Cover for the top of a rack-mounted battery tester. It keeps hands off circuits at 200 V DC and 230 V mains and holds the fans' air inside the case until it leaves at the rear. It comes off for repair on the bench.

All sizes are from the case's front face and underside, in mm. The case's two side walls are 130 high, 425 apart inside, and have 3.4 mm holes at depths 180 and 540, height 120. The front panel stands at depth 0 and the rear one at 700. Both have a top lip whose upper face is 128.5 up, and side flanges that reach 24 into the case along the walls. In the rack, the ledges for the next chassis hang 131.35 up.

An air baffle 418 wide is taped across the underside, from depth 182 to 202. Apart from this the cover carries nothing. It must be bonded to the case. Four testers to a system and 120 systems a year make 480.

Along its sides only 1.35 mm is free above the case in the rack, too little for a screw head. The cover is therefore held from the sides: a flat sheet with a lip down each long edge, lying between the case's walls. It is 424.5 mm wide over the lips. At 425 mm, exactly the space between the walls, a cover folded slightly wide would jam. The screws draw the walls in over the 0.25 mm that this leaves on each side.

It is punched and folded from 1.5 mm galvanised steel. At that thickness it rests on the end panels' lips and finishes flush with the walls at 130 mm. The bare zinc bonds to the case through the screws.

The lips are 16 mm deep, which leaves 6 mm of sheet below the screws' axis. Each has two M3 threads in collars drawn inward, so the outside stays flat against the wall and no loose nuts are needed. The lips are 646 mm long and end 3 mm clear of the end panels' side flanges.

There are no vents. Air that escaped upward would miss the parts it has to cool, and the plain underside gives the baffle's tape a full seat. The corners are not quite shut: beyond the lips' ends the sheet stops 3.25 mm short of each wall, which leaves four gaps 24 mm long, too narrow for a finger. The front two open 156 mm² together, about 1.5% of the 10,150 mm² of slots in the rear panel, so little air is lost there. The rear two let out only air that has already passed the heat sinks.

CAD program (build123d, mm):

```python
"""Tester lid."""

from math import copysign
from build123d import *

CASE_T = 1.5
COLLAR_H = {3: 1.3, 5: 2}
CASE_W, TESTER_H = 428, 130
CASE_D = 700
CONVERTER_H = 84
CASE_IN = CASE_W - 2 * CASE_T
END_LIP = 24
LID_LIP = 16
LID_PLAY = 0.5  # between the case's walls, for a lid that is folded slightly wide
LID_SCREW_YS = {TESTER_H: (180, 540), CONVERTER_H: (120, 660)}
LID_SCREW_DROP = 10
X, Y, Z = Vector(1, 0, 0), Vector(0, 1, 0), Vector(0, 0, 1)
CUT = Mode.SUBTRACT
CENTRE = [(0, 0)]


def outline(*corners):
    """A polygon of (u, v) corners; (u, v, radius) rounds one."""
    with BuildSketch() as sketch:
        Polygon(*[c[:2] for c in corners], align=None)
        for c in corners:
            if len(c) > 2:
                fillet(sketch.vertices().sort_by_distance((*c[:2], 0))[0], c[2])
    return sketch.sketch


def repeated(sketch, points):
    return Sketch([sketch.face().moved(Pos(*p)) for p in points])


def discs(d, points=CENTRE):
    with BuildSketch() as sketch:
        Circle(d / 2)
    return repeated(sketch.sketch, points)


def rects(wide, high, points=CENTRE, r=0):
    with BuildSketch() as sketch:
        RectangleRounded(wide, high, r) if r else Rectangle(wide, high)
    return repeated(sketch.sketch, points)


def folded(t, *corners):
    """Section of sheet that lies to the left of the corners; inner radius t, or a corner's third number."""
    points = [Vector(*c[:2]) for c in corners]
    lefts = [Z.cross((b - a).normalized()) for a, b in zip(points, points[1:])]
    near, far = [], []
    for c, p, before, after in zip(corners, points, lefts[:1] + lefts, lefts + lefts[-1:]):
        q = p + (before + after) * (t / (1 + before.dot(after)))
        r, turn = c[2] if len(c) > 2 else t, before.cross(after).Z
        radii = ((), ()) if abs(turn) < 1e-9 else ((r + t,), (r,)) if turn > 0 else ((r,), (r + t,))
        near.append((p.X, p.Y, *radii[0]))
        far.append((q.X, q.Y, *radii[1]))
    return outline(*near, *far[::-1])


def prism(sketch, axis, start, end, mode=Mode.ADD):
    """Extrudes along an axis; the sketch is in (y, z), (x, z) or (x, y)."""
    low, high = sorted((start, end))
    plane = {"x": Plane.YZ.offset(low), "y": Plane.XZ.offset(-high), "z": Plane.XY.offset(low)}[axis]
    extrude(plane * sketch, amount=high - low, dir=plane.z_dir, mode=mode)


def holes(d, points, axis, start, end):
    prism(discs(d, points), axis, start, end, CUT)


def tapped_collars(points, axis, face, back, d=5):
    """Threads in collars that are drawn out of the sheet's back"""
    top = back + copysign(COLLAR_H[d], back - face)
    prism(discs(d + abs(back - face), points), axis, back, top)
    holes(d, points, axis, face, top)


def flange_collars(points, wide):
    """M3, in both side flanges of a case's panel."""
    for side in (-1, 1):
        tapped_collars(points, "x", side * wide / 2, side * (wide / 2 - CASE_T), 3)


def pan(plane, wide, long, t, sides=None, ends=None, far_end=None):
    """Sheet with its outside on the plane and flanges of (height, length) along its normal."""
    bend = 2 * t
    extrude(plane * rects(wide - 2 * bend * bool(sides), long - 2 * bend * bool(ends)), amount=t)
    for turn, reach, flange in ((0, wide, sides), (180, wide, sides), (270, long, ends), (90, long, far_end or ends)):
        if flange:
            section = folded(t, (reach / 2 - 2 * bend, 0), (reach / 2, 0), (reach / 2, flange[0]))
            extrude(plane.location * Rot(Z=turn) * Rot(X=90) * section, amount=flange[1] / 2, both=True)


def facing(normal, origin=(0, 0, 0)):
    return Plane(origin, x_dir=Y if normal.X else X, z_dir=normal)


def lid_screws(high):
    return [(y, high - LID_SCREW_DROP) for y in LID_SCREW_YS[high]]


front = 0
high = TESTER_H

wide, long = CASE_IN - LID_PLAY, CASE_D - front - 4 * CASE_T
with BuildPart() as lid:
    pan(facing(-Z, (0, (CASE_D + front) / 2, high)), wide, long, CASE_T, sides=(LID_LIP, long - 2 * END_LIP))
    flange_collars(lid_screws(high), wide)

result = lid.part
```
